- Closes one end of the tube in which a fibre cable divides into four, and leads the single trunk in.
- Tube: 11.0 outside, 10.0 bore, cut square. Call its end y = 0, inward positive.
- Trunk: 3.0 round jacket on the axis, ending at y = 12. Past that only yarn and fibres go on.
- The tube is stood on this end and filled with epoxy, which must not run out along the trunk before it sets.
- The resin has to hold the jacket against 90 N, so it should reach as much of it as possible.
- Technicians draw the cable through crowded managers with this end leading; it mustn't catch.
- At most 3 mm may stand outside the tube. 50,000 a year.

This is a moulded PA6 plug, glued into the tube. A spigot 5 mm long fits the bore with 0.1 to spare all round, and a 2.8 mm head, as wide as the tube where they meet, covers its cut edge. A 2 mm head with its outer edge rounded to 1.8 would still leave a flat ring 2.2 mm wide round the trunk, and a 3 mm cable lying across the trunk would run square against this flat and catch. So the head is a cone, from 11 across at the tube to 4 at the outer face, and such a cable meets its slope and rides up. A rim 0.2 thick at the tube saves the cone from ending in a feather edge. The head's length leaves 0.2 of the 3 mm allowed for moulding and glue.

A solid spigot would keep resin off the first 5 mm of jacket and leave only 7 of the 12 to hold. So I hollow it to 7 mm across and let the epoxy fill it. Then 90 N spreads over π x 3 x 12 = 113 mm², or 0.8 MPa. The spigot's wall is still about 1.4 mm.

The trunk's hole runs only through the head. It narrows to 2.8 at the outer face, so that it squeezes the jacket and keeps the resin in. At 3.0, the jacket's own size, a jacket 0.1 under size would leave a gap, and liquid resin could run out along it; the 2.8 hole still squeezes that jacket by 0.1. Hollow, hole and spigot all have draft along the axis, so the tool is a plain open-and-shut one, parted under the head.

The part in CadQuery (millimetres):

```python
"""Inlet plug."""

import cadquery as cq

PLAY = 0.1
CABLE_D = 3.0
SLEEVE_D = 11.0
SLEEVE_WALL = 0.5
PLUG_L = 5.0
PLUG_HEAD = 2.8
RIM, NOSE_D = 0.2, 4.0  # the head tapers from its rim, so that crossing cables ride over it
HOLE_D = 2.8  # at the outer face, where it squeezes the jacket and keeps the resin in
HOLLOW_D = 7.0


def turned(points):
    """An outline (radius, y), revolved about the y axis."""
    return cq.Workplane("XY").polyline(points).close().revolve(360, (0, 0, 0), (0, 1, 0))


SLEEVE_BORE = SLEEVE_D - 2 * SLEEVE_WALL
HOLLOW = [(0, 0), (HOLLOW_D / 2 - 0.1, 0), (HOLLOW_D / 2, PLUG_L)]

seat = SLEEVE_BORE / 2 - PLAY
plug = turned([(0, -PLUG_HEAD), (NOSE_D / 2, -PLUG_HEAD), (SLEEVE_D / 2, -RIM), (SLEEVE_D / 2, 0), (seat, 0), (seat - 0.05, PLUG_L), (0, PLUG_L)])
cable = turned([(0, -PLUG_HEAD), (HOLE_D / 2, -PLUG_HEAD), (CABLE_D / 2 + 0.07, PLUG_L), (0, PLUG_L)])
plug = plug.cut(cable).cut(turned([*HOLLOW, (0, PLUG_L)]))

result = plug
```
